- Fixed counter-face of a motor's holding brake. A friction disc is pressed on it with 372 N.
- Datum: the face that the disc touches, z = 0; z runs toward the winding.
- Disc lining: radius 24 to 30. The brake slips at 7 Nm, half of it on this face.
- Held by three M3 screws at radius 33.2, at 90°, 210° and 330°, against 5.5 mm spacers on the disc's side.
- The winding's resin begins at z 3.5, with recesses for the screw heads.
- Two fixed ducts pass through at radius 34, at 30° and 150°, each 4.8 radially by 11.4.
- A hub 36.6 across turns in the middle.
- Outside diameter at most 79.
- Up to 150 °C, dry; 8,000 a year.

With only 3.5 mm before the resin, the plate is 2.8 mm thick. Strength allows it. Between two screws, 57.5 mm apart, it works as a beam held at both ends under a third of the force: 124 x 57.5/12 = 594 Nmm. On the 14.4 mm of width beside a screw hole that is about 32 MPa, low for DC01.

The outline is blanked from strip and the three 3.4 mm holes are drilled. Both faces are ground, for one is a rubbing face and must lie flat on three spacers of equal length.

The 73 mm outside leaves 1.6 mm of steel beyond the screw holes. Two notches, open at the rim, clear the ducts by 0.6 mm and stop at radius 31, just outside the lining, so the disc always runs on a full ring. The bore is 37.5 mm, 0.4 mm clear of the hub.

The part in CadQuery (millimetres):

```python
"""Brake plate."""

import cadquery as cq

CLEAR = {2: 2.2, 3: 3.4, 4: 4.5}
DUCT_R = 34
DUCT_W = 11.4
DUCT_T = 4.8
PHASE_ANGLE, SWITCH_ANGLE = 30, 150  # where the two ducts pass
BRAKE_D = 73
BRAKE_CIRCLE = 66.4
DUCT_PLAY, DUCT_NOTCH_R = 0.6, 2  # clearance round each duct, and radius of the notches' inner corners
PLATE_T = 2.8
PLATE_BORE = 37.5
SPACER_ANGLES = range(90, 360, 120)

DUCT_NOTCH_FLOOR, DUCT_NOTCH_HALF, DUCT_ANGLES = DUCT_R - DUCT_T / 2 - DUCT_PLAY, DUCT_W / 2 + DUCT_PLAY, (PHASE_ANGLE, SWITCH_ANGLE)


def duct_notch(angle):
    return (
        cq.Workplane("XY", origin=(DUCT_NOTCH_FLOOR, 0, 0))
        .box(BRAKE_D / 2 + 1 - DUCT_NOTCH_FLOOR, 2 * DUCT_NOTCH_HALF, PLATE_T, centered=(False, True, False))
        .edges("|Z and <X")
        .fillet(DUCT_NOTCH_R)
        .rotate((0, 0, 0), (0, 0, 1), angle)
    )


plate = cq.Workplane("XY").circle(BRAKE_D / 2).circle(PLATE_BORE / 2).extrude(PLATE_T)
for angle in DUCT_ANGLES:
    plate = plate.cut(duct_notch(angle))

result = (
    plate.faces(">Z")
    .workplane(origin=(0, 0, PLATE_T))
    .polarArray(BRAKE_CIRCLE / 2, SPACER_ANGLES[0], 360, 3)
    .hole(CLEAR[3])
)
```
